The top shell of a floor robot. Origin: floor below its centre; x right, y ahead, z up; mm.

- Base: rim radius 145 at z 21, its ends slanting from y 1 at x ±130.5 to y −7.3 at the rim; screw towers at (±72, −92) and (±108, 40), seats at z 44.
- Bumper ahead: stay within radius 137; ahead of y 60 leave the wall open below the deck, since its sensors reach in to about radius 122 when it is pushed in; a lead comes down past the deck's edge at x 0; its guide posts end at (±34, 112, 21.3).
- Cover plate on z 62; bosses, to z 57, at (±55, −100), (±102, 53), (±50, 109).
- Bin, lifted out: x ±59.2 over lugs, y −62 to 29 (hinges to −74.3, latch to 33), underside z 25.7, sinks 0.4; catches, 16 wide at y −16.5, x ±57.8 to ±65, bending out to ±67.7. Gaskets: 72 × 20 at y 18, 68 × 16 at y −53.
- Lid pins, diameter 3, at x ±49.5 to ±54.1, y 75.4, z 61.7, on necks that pass through the deck from x ±33.5 to ±49.5; latch 10 × 8 at (0, −76); button 21 × 33 at (0, 94).
- Wall openings above z 21: 16 × 13.6 at −28°, 23 × 15.6 at −45.5°, 56 × 29 at −90°.
- Wheel arches, through the deck to z 62.8: x ±96.4 to ±119.1, y −22.3 to 7.9 at the deck's underside.
- Lifting load 20 N; no visible screws.
- 100,000 yearly.

One ABS moulding carries the rear wall, the deck and the bin's well, so the features that locate lid, bin and button come from one tool. Most walls and the deck are 2.5 thick.

The well hangs from the deck. Its sides have 1° of draft and still clear the bin's lugs by about 0.4 each side. Its floor lies at z 25.3, which lets the bin sink 0.4 and no further. Two openings through that floor leave 0.4 round each gasket, so the bin presses on the gaskets and not on the shell.

The three wall openings run down to the seam at z 21, so the mould needs no slides for them. The cover plate's screws enter from below, through 3 mm holes in six cups, which keeps the top clean. The lid's pins drop into 3.2 wide saddles that are open upward, and the plate then shuts them in. Bosses with 2.1 pilots meet the four towers and the two guide posts.

The model, in CadQuery:

```python
"""Upper housing."""

from math import cos, radians, sin, tan
import cadquery as cq

R_BODY = 145
R_SHOULDER = 144.6
R_BEVEL = 138.5
R_RIM = 130.5
R_CORE = 137
Z_SEAM = 21
Z_SHOULDER = 58
Z_DECK = 62
Z_TOP = 66
WALL = 2.5
THIN = 1.6
DRAFT = 1
REVEAL = 0.3
Z_CEILING = Z_DECK - WALL
Z_SKIN = Z_TOP - WALL
REAR_END_Y = 1
END_SLANT = 30
OPEN_Y = 60
LID_R = 91.25
LID_Y = -7
LID_GAP = 0.5
BUTTON_Y = 94
RING_W = 21
RING_L = 33
BUTTON_PLAY, TACT_STROKE = 0.45, 0.6
BUTTON_STROKE = BUTTON_PLAY + TACT_STROKE
EYE_Y = 134
JACK_ANGLE = -28
JACK_W = 16
JACK_H = 13.6
ROCKER_ANGLE = -45.5
ROCKER_W = 23
ROCKER_H = 15.6
VENT_W = 56
VENT_TOP = 50
PILOT = 2.1
CLEAR = 3
PIN_L = 18


def both(*spots):
    """Each spot on the right, then each on the left."""
    return [*spots, *[(-x, y) for x, y in spots]]


def polar(r, angle):
    return r * cos(radians(angle)), r * sin(radians(angle))


TOWERS, Z_TOWER = both((72, -92), (108, 40)), 44  # housing screws
PLATE_SCREWS, Z_CUP = both((55, -100), (102, 53), (50, 109)), 57
HINGE_Y = 75.4
HINGE_Z = 61.7
HINGE_X = 33.5
NECK_W = 16
PIN_D = 3
LATCH_Y = -76
LATCH_W = 10
LATCH_L = 8
Z_DISH = 60.5
TONGUES = both((34, 112))
AXLE_Y = -8
WELL_X0 = 68.5
WELL_X1 = 99.5
WELL_X2 = 118
ARCH_AHEAD = 1.6
MOUTH_Y = 18
THROAT = (64, 12)
Z_PORT = 23
BIN_W = 112
BIN_Y0 = -62
BIN_Y1 = 29
Z_BIN = 25.7
BIN_ROOM = 3.8
BIN_R_REAR, BIN_R_FRONT = 8, 22  # unlike corners, so that the bin goes in one way only
BIN_SINK = 0.4  # the bin can be pressed this far past its catches, into its gaskets
BIN_Y = (BIN_Y0 + BIN_Y1) / 2
Z_LUGS = 48.5
CATCH_W = 16
BIN_PIN = (BIN_Y0 - 4.2, 55.5)
KNUCKLE_X = 28
THUMB_W = 17
THUMB_Y = BIN_Y1 + 4
Z_THUMB = 46
OUTLET_Y = -53
OUTLET = (60, 8)
GASKET_W = 4


def rect(w, h, x=0, y=0, r=0):
    sketch = cq.Sketch().push([(x, y)]).rect(w, h).reset()
    return sketch.vertices().fillet(r).reset() if r else sketch


def span(x0, x1, y0, y1, r=0):
    return rect(abs(x1 - x0), abs(y1 - y0), (x0 + x1) / 2, (y0 + y1) / 2, r)


def drafted(sketch, z0, z1, draft=DRAFT):
    """The sketch at z0, narrowing toward z1."""
    return cq.Workplane("XY", origin=(0, 0, z0)).placeSketch(sketch).extrude(z1 - z0, taper=draft)


def paired(solid):
    """The solid and its mirror image on the left."""
    return solid.mirror("YZ", union=True)


def rods(spots, d, z0, z1, draft=0):
    """Round bosses or bores, narrowing toward z1."""
    return cq.Workplane("XY", origin=(0, 0, z0)).pushPoints(spots).circle(d / 2).extrude(z1 - z0, taper=draft)


def spun(profile):
    """A profile of (radius, z) revolved about z."""
    return cq.Workplane("XZ").polyline(profile).close().revolve(360, (0, 0, 0), (0, 1, 0))


def rear_half(end_y):
    """The rear half, up to the slanted ends."""
    y = lambda x: end_y - (x - R_RIM) * tan(radians(END_SLANT))
    points = [(160, y(160)), (120, y(120)), (-120, y(120)), (-160, y(160)), (-160, -170), (160, -170)]
    return cq.Workplane("XY", origin=(0, 0, Z_SEAM)).polyline(points).close().extrude(Z_TOP + 1 - Z_SEAM, taper=0.55)


END_WALL = WALL / cos(radians(END_SLANT))
R_WALL = R_BODY - WALL
RIM_TOP = [(R_SHOULDER, Z_SHOULDER), (R_BEVEL, Z_TOP - 0.4)]
RIM_INSIDE = [(R_SHOULDER - WALL, Z_SHOULDER - 0.9), (R_BEVEL - 1.2, Z_SKIN - 0.3)]


def wall_notch(w, angle, top):
    """An opening in the housing's wall, open toward the seam."""
    return drafted(span(R_CORE, 150, -w / 2, w / 2), Z_SEAM, top).rotate((0, 0, 0), (0, 0, 1), angle)


def front_opening(z0, z1):
    """Its ends lean 3 degrees, since the mould shuts off there."""
    lean = (z1 - z0) * tan(radians(DRAFT))
    ring = spun([(R_RIM, z0), (R_BODY, z0), (R_BODY - lean, z1), (R_RIM + lean, z1)])
    return ring.intersect(drafted(span(-160, 160, OPEN_Y, 160), z0, z1, 3))


def well_of_bin(grow=0):
    x, y0, y1 = BIN_W / 2 + BIN_ROOM + grow, BIN_Y0 - 2.2 - grow, BIN_Y1 + 2.2 + grow
    return (
        span(-x, x, y0, y1)
        .vertices("<Y").fillet(BIN_R_REAR + 2.2 + grow).reset()
        .vertices(">Y").fillet(BIN_R_FRONT + BIN_ROOM + grow).reset()
    )


def bin_bays(z0, grow=0):
    """Beside the well: for the bin's two hinges, and for its latch."""
    inset = 3 if grow else 0
    hinge_bay = span(KNUCKLE_X - 1.5 - grow, KNUCKLE_X + PIN_L + 1.5 + grow, BIN_PIN[0] - 9 - grow, BIN_Y0 - inset, 1)
    latch_bay = span(-THUMB_W / 2 - 2.5 - grow, THUMB_W / 2 + 2.5 + grow, BIN_Y1 + inset, THUMB_Y + 2 + grow, 1)
    return paired(drafted(hinge_bay, z0, Z_LUGS - 0.6 - grow)).union(drafted(latch_bay, z0, Z_THUMB - 0.6 - grow))


def catch_windows():
    """Through deck, wall and floor of the well; their sides lean 3 degrees, since the mould shuts off there."""
    window = span(BIN_W / 2 - 1, WELL_X0 + 1, BIN_Y - CATCH_W / 2 - 2.6, BIN_Y + CATCH_W / 2 + 2.6)
    return paired(drafted(window, Z_DECK, Z_PORT, 3))


def button_tray(z0, z1, grow=0):
    length, width = RING_L + 2 * grow, RING_W + 2 * grow
    narrower = 2 * abs(z1 - z0) * tan(radians(DRAFT))
    return (
        cq.Workplane("XY", origin=(0, BUTTON_Y, z0))
        .slot2D(length, width, 90)
        .workplane(offset=z1 - z0)
        .slot2D(length - narrower, width - narrower, 90)
        .loft(ruled=True)
    )


def port_outline(size, y, grow=0):
    return rect(size[0] + 2 * grow, size[1] + 2 * grow, 0, y, 2 + grow)


def latch_dish(z0, z1, grow=0):
    within = span(-63 - grow, 63 + grow, -110, BIN_Y0 + BIN_R_REAR + grow)
    return rods([(0, LID_Y)], 2 * (LID_R + LID_GAP + grow), z0, z1, DRAFT).intersect(drafted(within, z0, z1))


Z_TRAY, BUTTON_FLANGE, LAMPS, HOUSING_GATE = 57.5, 1.2, both((6.3, BUTTON_Y - 6.5)), (22, -14.5)


def make_upper_housing():
    rear = [(0, Z_SEAM), (R_BODY - REVEAL, Z_SEAM), (R_BODY, Z_SEAM + REVEAL), *RIM_TOP, (R_RIM + 0.1, Z_TOP), (R_RIM - 0.1, Z_DECK), (0, Z_DECK)]
    rear_room = [(0, Z_SEAM), (R_WALL + 1.3, Z_SEAM), (R_WALL + 1.3, Z_SEAM + 2.2), (R_WALL, Z_SEAM + 2.2), *RIM_INSIDE, (R_RIM + WALL, Z_SKIN), (R_RIM + WALL - 0.2, Z_CEILING), (0, Z_CEILING)]
    core = [(0, Z_SEAM), (R_CORE, Z_SEAM), (R_CORE - 0.4, Z_SHOULDER - 0.5), (R_CORE - 3.7, Z_DECK), (0, Z_DECK)]
    core_room = [(0, Z_SEAM), (R_CORE - WALL, Z_SEAM), (R_CORE - WALL - 0.4, Z_SHOULDER - 1.4), (R_CORE - 5, Z_CEILING), (0, Z_CEILING)]
    root, hinge, well_floor = Z_CEILING + 0.5, HINGE_X + NECK_W + 0.3, Z_BIN - BIN_SINK

    # rear wall with its rim, deck, and the inner wall that the bumper's ends overlap
    body = (
        spun(rear).edges(">Z").fillet(1)
        .intersect(rear_half(REAR_END_Y + 0.4))
        .union(spun(core))
        .cut(spun(rear_room).intersect(rear_half(REAR_END_Y + 0.4 - END_WALL)))
        .cut(spun(core_room))
        # jack, rocker and grille
        .cut(wall_notch(JACK_W, JACK_ANGLE, Z_SEAM + JACK_H))
        .cut(wall_notch(ROCKER_W, ROCKER_ANGLE, Z_SEAM + ROCKER_H))
        .cut(wall_notch(VENT_W, -90, VENT_TOP))
        .cut(front_opening(Z_SEAM, Z_CEILING))
    )

    # well of the bin, dish of the latch, tray of the button, cups, bosses, the grille's stops and the bumper's skids
    seat = span(hinge, hinge + 4.4, HINGE_Y - 3.6, HINGE_Y + 3.6)
    body = (
        body
        .union(latch_dish(root, Z_DISH - WALL, WALL))
        .union(paired(drafted(span(VENT_W / 2 - 0.5, VENT_W / 2 + 2.3, -136.7, -132), root, VENT_TOP - 5)))
        .union(rods(both(polar(R_RIM + 1.5, 15)), 2.4, Z_DECK, Z_SKIN - 0.6, DRAFT))
        .union(drafted(well_of_bin(WALL), root, Z_PORT + 0.6))
        .union(bin_bays(root, THIN))
        .union(button_tray(root, Z_TRAY - 1.5, 2))
        .union(rods([HOUSING_GATE], 6, Z_BIN - 1, Z_SEAM, 2))
        .union(rods(PLATE_SCREWS, 10, root, Z_CUP - 2, DRAFT))
        .union(rods(TOWERS, 6.5, root, Z_TOWER, DRAFT))
        .union(rods(TONGUES, 8, root, Z_SEAM + 0.3, DRAFT))
        .union(paired(drafted(seat, root, HINGE_Z - 3.4, 0)))
        .union(paired(drafted(seat, Z_DECK, Z_SKIN - 0.1, 0)))
    )

    body = (
        body
        .cut(drafted(well_of_bin(), Z_DECK, well_floor))
        .cut(bin_bays(Z_DECK))
        .cut(catch_windows())
        .cut(drafted(port_outline(THROAT, MOUTH_Y, GASKET_W + 0.4), Z_PORT, Z_BIN, 0))
        .cut(drafted(port_outline(OUTLET, OUTLET_Y, GASKET_W + 0.4), Z_PORT, Z_BIN, 0))
        .cut(rods([(0, BIN_Y)], 10, well_floor, well_floor - 0.5, 20))  # clears the bin's gate
        .cut(latch_dish(Z_DECK, Z_DISH))
        .cut(button_tray(Z_DECK, Z_TRAY))
    )

    for k in (1, -1):  # the button's stops
        stop = rect(2.4, 3.6, 0, BUTTON_Y + k * (RING_L / 2 - 1.1))
        body = body.union(drafted(stop, Z_TRAY, Z_DECK - BUTTON_FLANGE - BUTTON_STROKE))

    body = (
        body
        .cut(rods([(0, BUTTON_Y)], 4.2, Z_TRAY - 2, Z_TRAY))
        .cut(rods(LAMPS, 4, Z_TRAY - 2, Z_TRAY))
        .cut(rods(PLATE_SCREWS, 6.4, Z_DECK, Z_CUP, DRAFT))
        .cut(rods(PLATE_SCREWS, CLEAR, Z_CUP - 2, Z_CUP))
        .cut(rods(TOWERS, 3.4, Z_DECK, Z_TOWER + 11, DRAFT))
        .cut(rods(TOWERS, PILOT, Z_TOWER, Z_TOWER + 11))
        .cut(rods(TONGUES, 4.6, Z_DECK, Z_SEAM + 9, DRAFT))
        .cut(rods(TONGUES, PILOT, Z_SEAM, Z_SEAM + 9))
    )

    # windows for the wheel arches, the lid's necks, the latch and the receiver's lead; the lid's saddles
    arch = span(WELL_X1 - 4.5, WELL_X2 + 2.6, AXLE_Y - 16.5, AXLE_Y + 16.5 + ARCH_AHEAD, 2)
    neck = span(HINGE_X - 0.5, hinge, HINGE_Y - 11, HINGE_Y + 6)
    saddle = (
        cq.Workplane("YZ", origin=(hinge - 0.2, HINGE_Y, (HINGE_Z + Z_TOP) / 2))
        .slot2D(Z_TOP - HINGE_Z + PIN_D + 0.2, PIN_D + 0.2, 90)
        .extrude(5.4)
    )
    return (
        body
        .cut(paired(drafted(arch, Z_CEILING, Z_DECK, 0)))
        .cut(paired(drafted(neck, Z_CEILING, Z_DECK, 0)))
        .cut(drafted(rect(12, 20, 0, EYE_Y + 2, 3), Z_CEILING, Z_DECK, 0))
        .cut(drafted(rect(LATCH_W, LATCH_L, 0, LATCH_Y), Z_DISH - WALL, Z_DISH, 0))
        .cut(paired(saddle))
    )


result = make_upper_housing()
```
